The elbow of a robot arm is open on one side, where its motor and cables are reached. This part closes it. Yearly need: 300.

Positions are (y, z) in mm from the elbow's axis; heights are from the cover's bearing face.

- The housing's seam is flat. Its outline is a band round two circles: radius 99.4 at (0, 0) and 80.4 at (−72, 54).
- Five M5 threads, 12 deep, at (−143, 31), (−66, −62), (70, −58), (52, 75) and (−52, 122).
- The motor's 60 mm round end reaches 59 high at (−72, 54).
- A moving cable loop, 21 thick, reaches 63 high near (−52, 1).
- A gasket 0.8 thick when squeezed lies between the faces. IP54.
- The cover comes off for service with a hex key from outside.
- No load beyond handling and knocks.

Two things stand out of the elbow, the motor's end and the cable loop, and both lie toward the (−72, 54) side. The cover therefore starts on the full seam outline and draws in toward that side as it rises, to 78 mm. Inside, the roof is at 73.5 mm, which leaves about 10 mm over the loop.

It is sand cast in A356 with a 4.5 mm wall. The outer sides and the room narrow all the way up, so they draw. The five bosses inside widen toward the roof by 1.2° a side, from 21 mm at the rim to 24 mm at 70 mm high, so they draw too. The one at (−143, 31) stands about 71 mm high, and as a straight cylinder it would tear the sand. The metal between it and its recess, which widens upward, would also thin from 5 to 3.8 mm on the way up; the draft keeps the 5 mm. The rim is faced, and the screw seats are counterbored.

The screws sit in recesses that are open upward and outward, so a straight key reaches them past the dome. Their heads bear 8 mm above the rim. Solid bosses inside the wall, 21 mm across at the rim, surround each screw, so the recesses don't break through into the sealed room.

The model, in build123d:

```python
"""Elbow cover. x and y here are the brief's y and z; z is the height from the bearing face. Only J3_DRIVE and J3_MOTOR are in the elbow's own axes, whose y and z are the brief's."""

import functools
import math
from typing import NamedTuple
from build123d import *

X, Y, Z = Vector(1, 0, 0), Vector(0, 1, 0), Vector(0, 0, 1)
STOCK = 3  # the usual on cast faces that are machined; this cover has 2, as in COVER_STOCK
DRAFT = math.tan(math.radians(1.2))
DRILL_POINT = 0.5 / math.tan(math.radians(70))
CLEARANCE = {3: 3.4, 4: 4.5, 5: 5.5, 6: 6.6, 8: 9, 10: 11, 16: 18}
COUNTERBORE = {3: 6.5, 4: 8, 5: 10, 6: 11, 8: 15, 10: 17.5}


def box(u0, v0, u1, v1, r):
    """The corner circles of a rounded rectangle."""
    return [(u0 + r, v0 + r, r), (u1 - r, v0 + r, r), (u1 - r, v1 - r, r), (u0 + r, v1 - r, r)]


def square(side, r, u=0, v=0):
    return box(u - side / 2, v - side / 2, u + side / 2, v + side / 2, r)


def normals(circles):
    """The outward direction of the straight run that leaves each circle."""
    return [math.atan2(b[1] - a[1], b[0] - a[0]) - math.acos((a[2] - b[2]) / math.dist(a[:2], b[:2])) for a, b in zip(circles, circles[1:] + circles[:1])]


def inset(circles, by, least=1.0):
    """The same outline moved inward; no corner gets tighter than least."""
    if len(circles) == 1:
        return [(*circles[0][:2], circles[0][2] - by)]
    ways, moved = normals(circles), []
    for k, (u, v, r) in enumerate(circles):
        half = (ways[k] - ways[k - 1]) % math.tau / 2
        back = max(least - (r - by), 0) / math.cos(half) if r > 0 else 0
        moved.append((u - back * math.cos(ways[k] - half), v - back * math.sin(ways[k] - half), max(r - by, least) if r > 0 else r - by))
    return moved


def band(circles, plane=Plane.XY):
    """The outline of lines and arcs round circles (u, v, r), anticlockwise; r = 0 is a sharp corner, a negative r a hollow one."""
    if len(circles) == 1:
        return plane * Wire.make_circle(circles[0][2], Plane((*circles[0][:2], 0)))
    ways, edges = normals(circles), []
    rim = lambda c, a: (c[0] + c[2] * math.cos(a), c[1] + c[2] * math.sin(a))
    for k, c in enumerate(circles):
        sweep = (ways[k] - ways[k - 1]) % math.tau - (math.tau if c[2] < 0 else 0)
        if c[2]:
            edges.append(Edge.make_three_point_arc(rim(c, ways[k - 1]), rim(c, ways[k] - sweep / 2), rim(c, ways[k])))
        edges.append(Edge.make_line(rim(c, ways[k]), rim(circles[(k + 1) % len(circles)], ways[k])))
    return plane * Wire(edges)


def prism(plane, circles, start, end):
    return Solid.extrude(Face(band(circles, plane.offset(start))), plane.z_dir * (end - start))


def tapered(plane, *levels):
    """A solid ruled through (height, circles) levels."""
    return Solid.make_loft([band(circles, plane.offset(height)) for height, circles in levels], ruled=True)


def drafted(plane, circles, *ends, draft=DRAFT, edge=0, least=1.0):
    """A prism that is widest on the plane and leans in toward one end or two; edge rounds their rims."""
    solid = tapered(plane, *sorted([(0, circles)] + [(end, inset(circles, abs(end) * draft, least)) for end in ends]))
    rims = [e for e in solid.edges() if any(abs(plane.to_local_coords(e @ 0.5).Z - end) < 1e-3 for end in ends)]
    return solid.fillet(edge, rims) if edge else solid


def spun(at, way, profile):
    """A solid of revolution from (radius, distance along way) points."""
    plane = Plane(at, z_dir=way)
    return Solid.revolve(Face(Wire.make_polygon([plane.from_local_coords((r, 0, z)) for r, z in profile])), 360, Axis(at, way))


def rod(at, way, d, length):
    return Solid.make_cylinder(d / 2, length, Plane(at, z_dir=way))


def circle(pcd, count, start=None):
    """Points on a bolt circle; they straddle the u axis unless start says otherwise."""
    angles = [math.radians((180 / count if start is None else start) + 360 * k / count) for k in range(count)]
    return [(pcd / 2 * math.cos(a), pcd / 2 * math.sin(a)) for a in angles]


def polar(radius, *angles):
    return [circle(2 * radius, 1, angle)[0] for angle in angles]


def on(plane, points, level=0):
    return [plane.from_local_coords((u, v, level)) for u, v in points]


PLAN = Plane.XY


class Drilled(NamedTuple):
    """Holes that start at the points and run along way. depth is that of the full diameter, or of the thread."""

    name: str
    points: list
    way: Vector
    d: float
    depth: float
    pitch: float = 0
    head: tuple = ()  # counterbore: diameter, depth
    reamed: bool = False
    lead: float = 0

    @property
    def drill(self):
        return round(self.d - self.pitch + 0.01, 1) if self.pitch else round(self.d - 0.2, 1) if self.reamed else self.d

    @property
    def drilled_depth(self):
        return self.depth + (2.5 * self.pitch if self.pitch else 1.0 * self.reamed)

    def solids(self):
        mouth = [(self.d / 2 + self.lead, 0), (self.d / 2, self.lead)] if self.lead else [(self.d / 2, 0)]
        top = [(self.head[0] / 2, 0), (self.head[0] / 2, self.head[1]), (self.d / 2, self.head[1])] if self.head else mouth
        pilot = [(self.drill / 2, self.depth), (self.drill / 2, self.drilled_depth)] if self.drill < self.d else []
        profile = [(0, 0), *top, (self.d / 2, self.depth), *pilot, (0, self.drilled_depth + self.drill * DRILL_POINT)]
        return [spun(p, self.way, profile) for p in self.points]

    def threads(self):
        return [{"male": False, "d": self.d, "pitch": self.pitch, "from": tuple(p), "to": tuple(p + self.way * self.depth)} for p in self.points if self.pitch]


class Bored(NamedTuple):
    """A round seat or face. cored: the hole that is there already; over: metal that stands above its mouth."""

    name: str
    at: Vector
    way: Vector
    d: float
    depth: float
    cored: float = 0
    lead: float = 0
    over: float = 0
    fit: bool = False

    def solids(self):
        r = self.d / 2
        above = [(r + self.lead, -self.over)] if self.over or not self.lead else []
        mouth = [(r + self.lead, 0), (r, self.lead)] if self.lead else []
        return [spun(self.at, self.way, [(0, -self.over), *above, *mouth, (r, self.depth), (0, self.depth)])]


class Milled(NamedTuple):
    """A face or pocket: all that stands within the outline, up to height above the plane, is cut away."""

    name: str
    plane: Plane
    outline: list
    height: float

    def solids(self):
        return [prism(self.plane, self.outline, 0, self.height)]


class Ring(NamedTuple):
    """A face between two radii, cut free for height along way."""

    name: str
    at: Vector
    way: Vector
    inner: float
    outer: float
    height: float

    def solids(self):
        return [spun(self.at, self.way, [(self.inner, 0), (self.outer, 0), (self.outer, self.height), (self.inner, self.height)])]


def cleared(name, points, way, d, depth, sunk=0):
    """Clearance holes for screws of size d, counterbored by sunk."""
    return Drilled(name, points, way, CLEARANCE[d], depth, head=(COUNTERBORE[d], sunk) if sunk else ())


def faced(name, at, way, height=STOCK + 1, size=700):
    """A face at the outside of a casting; way points out of the metal."""
    return Milled(name, Plane(at, z_dir=way), square(size, 40), height)


def machine(*features):
    """Cuts the faces and seats, and then the holes."""
    for kind in ((Milled, Ring), Bored, Drilled):
        if cuts := [solid for feature in features if isinstance(feature, kind) for solid in feature.solids()]:
            add(cuts, mode=Mode.SUBTRACT)


def even(rows, count=18):
    """Rows at even steps, on curves that pass through the given ones and never overshoot them."""
    steps = [b[0] - a[0] for a, b in zip(rows, rows[1:])]
    rates = [[(v - u) / h for u, v in zip(a, b)] for a, b, h in zip(rows, rows[1:], steps)]
    slopes = [rates[0], *([2 * p * q / (p + q) if p * q > 0 else 0 for p, q in zip(a, b)] for a, b in zip(rates, rates[1:])), rates[-1]]
    out = []
    for i in range(count):
        s, k = i * sum(steps) / (count - 1), 0
        while k < len(steps) - 1 and s > steps[k]:
            s, k = s - steps[k], k + 1
        t, h = s / steps[k], steps[k]
        out.append([(1 + 2 * t) * (1 - t) ** 2 * a + t * (1 - t) ** 2 * h * p + t * t * (3 - 2 * t) * b + t * t * (t - 1) * h * q for a, b, p, q in zip(rows[k], rows[k + 1], slopes[k], slopes[k + 1])])
    return out


class Motor(NamedTuple):
    """An AC servo motor with brake and absolute encoder. Its face is z = 0 and its shaft points to +z; the sockets are on +x."""

    label: str
    frame: float
    flange: float
    pilot: tuple  # diameter, height
    pcd: float
    screw: int
    shaft: tuple  # diameter, length
    shoulder: float
    key: float
    lengths: tuple  # stator, brake, encoder
    cap: tuple  # encoder cap: diameter, and its flat
    land: tuple  # half sizes of the face that it stands on
    grams: tuple  # stator, rotor, brake, encoder
    power: tuple  # keyed socket: its mouth, the way it faces, thread, length; one that faces +y stands on an elbow
    signal: tuple

    def outline(self):
        return box(-self.land[0], -self.land[1], *self.land, 20.5)


MOTOR_1KW = Motor("AC servo motor 220 V 1 kW 3.18 N m, 80 flange, 24 V brake, absolute encoder, shaft seal, PTC thermal protector", 80, 8, (70, 3), 90, 6, (16, 35), 5, 5, (95, 37, 30), (60, 22), (44, 44),
                  (1950, 750, 700, 200), ((48, 0, -55), X, 17, 10), ((30, 0, -144), X, 12, 10))


class Gears(NamedTuple):
    module: float
    wheel: int
    pinion: int
    width: float

    @property
    def distance(self):
        return self.module * (self.wheel + self.pinion) / 2

    @property
    def backlash(self):
        return 0.04 * self.module


class Cycloid(NamedTuple):
    """A hollow two-stage cycloidal reducer with what drives it. Levels run from the carrier's face toward the motor."""

    label: str
    ratio: float
    carrier: float
    body: tuple  # diameter, from level
    flange: tuple  # diameter, from level
    spigot: tuple  # diameter, from level (the face that bears), to level
    case_screws: tuple  # size, count, circle
    carrier_screws: tuple
    hub: tuple  # pilot, flange
    hub_screws: tuple
    tube: tuple  # the seal's track, bore, flange, its screws' circle
    seal: tuple  # outside, width
    gears: Gears
    gear_level: float
    motor: Motor
    motor_level: float
    grams: tuple  # case, carrier, input hub

    @property
    def roof(self):
        """The level of the gear room's roof, where the tube's seal begins."""
        return self.gear_level + self.gears.width + 4

    @property
    def pinion_way(self):
        return self.gears.module * (self.gears.pinion + 2) + 4

    @property
    def dowel(self):
        """One of the screws' size, on the carrier's bolt circle."""
        return polar(self.carrier_screws[2] / 2, 0)

    @property
    def grease_way(self):
        """Through a crank bore of the carrier, so that fresh grease crosses the whole reducer."""
        return polar(self.carrier_screws[2] / 2, 270)


SMALL = Cycloid("hollow cycloidal reducer 35C, ratio 36.57, 412 N m", 36.57, 130, (160, 6), (192, 32), (160, 48, 58), (8, 8, 176), (8, 12, 104), (52, 80), (5, 6, 68),
                (42, 37, 66, 54), (55, 7), Gears(1.5, 96, 24, 15), 68, MOTOR_1KW, 104, (3900, 5000, 600))
J3_DRIVE = Plane((-130, 0, 0), x_dir=(0, -0.8, 0.6), z_dir=X)  # in the elbow


def motor_seat(plane, drive, sockets):
    return Plane(plane.from_local_coords((drive.gears.distance, 0, drive.motor_level)), x_dir=sockets, z_dir=-plane.z_dir)


J3_MOTOR = motor_seat(J3_DRIVE, SMALL, Y)
COVER_WALL = 4.5
COVER_STOCK = 2
ELBOW_SEAM = 76
EGG = [(0, 0, 106), (J3_MOTOR.origin.Y, J3_MOTOR.origin.Z, 87)]
EGG_LEAN = math.tan(math.radians(5))
EGG_SEAM = inset(EGG, ELBOW_SEAM * EGG_LEAN)
ELBOW_COVER_SCREWS = [(-143, 31), (-66, -62), (70, -58), (52, 75), (-52, 122)]
ELBOW_COVER_ROWS = [(-COVER_STOCK, EGG_SEAM), (12, inset(EGG_SEAM, 2)), (22, [(-2, 2, 92), (-72, 54, 77)]), (32, [(-13, 9, 83), (-73, 54, 74)]), (42, [(-32, 23, 73), (-74, 54, 71)]),
                    (54, [(-50, 36, 65), (-76, 54, 68)]), (71, [(-60, 42, 60), (-79, 54, 64)]), (78, [(-61, 43, 54), (-79, 54, 58)])]
ELBOW_COVER_SEAT = 8
ELBOW_COVER_CUTS = dict(rim=faced("rim", (0, 0, 0), -Z, 8), screws=cleared("cover screws", on(PLAN, ELBOW_COVER_SCREWS, ELBOW_COVER_SEAT + 2), -Z, 5, ELBOW_COVER_SEAT + 3, 2))


def dome(rows, wall=0):
    """A smooth body through (height, two circles) rows; with wall, the room inside it."""
    flat, rings = [(height - wall * min(max(height, 0) / 30, 1), *a, *b) for height, (a, b) in rows], []
    for height, *sizes in even(flat, 20):
        ring = band(inset([sizes[:3], sizes[3:]], wall), PLAN.offset(height))
        start = ring.edges()[0].length / 2 / ring.length
        rings.append(Wire([Edge.make_spline([ring @ ((start + k / 28) % 1) for k in range(28)], periodic=True, parameters=list(range(29)))]))
    return Solid.make_loft(rings)


def screw_notch(u, v, way, radius, floor):
    """A recess for a screw's head and key that is open upward and along way."""
    out = Vector(way).normalized() * 25
    return drafted(PLAN.offset(floor), [(u, v, radius), (u + out.X, v + out.Y, radius + 4)], 80, draft=-DRAFT)


@functools.cache
def elbow_cover_skin():
    with BuildPart() as skin:
        add(dome(ELBOW_COVER_ROWS))
        for u, v in ELBOW_COVER_SCREWS:
            centre = max(EGG_SEAM, key=lambda c: c[2] - math.dist(c[:2], (u, v)))
            add(screw_notch(u, v, (u - centre[0], v - centre[1]), 5.5, ELBOW_COVER_SEAT + 2), mode=Mode.SUBTRACT)
    return skin.part


def elbow_cover_room():
    with BuildPart() as room:
        add(dome(ELBOW_COVER_ROWS, COVER_WALL))
        # the bosses widen toward the roof, so that they draw
        add([Solid.make_cone(10.5, 10.5 + 80 * DRAFT, 80, Plane((u, v, -COVER_STOCK - 1))) for u, v in ELBOW_COVER_SCREWS], mode=Mode.SUBTRACT)
    return room.part


with BuildPart() as cover:
    add(elbow_cover_skin())
    add(elbow_cover_room(), mode=Mode.SUBTRACT)
    machine(*ELBOW_COVER_CUTS.values())

result = cover.part
```
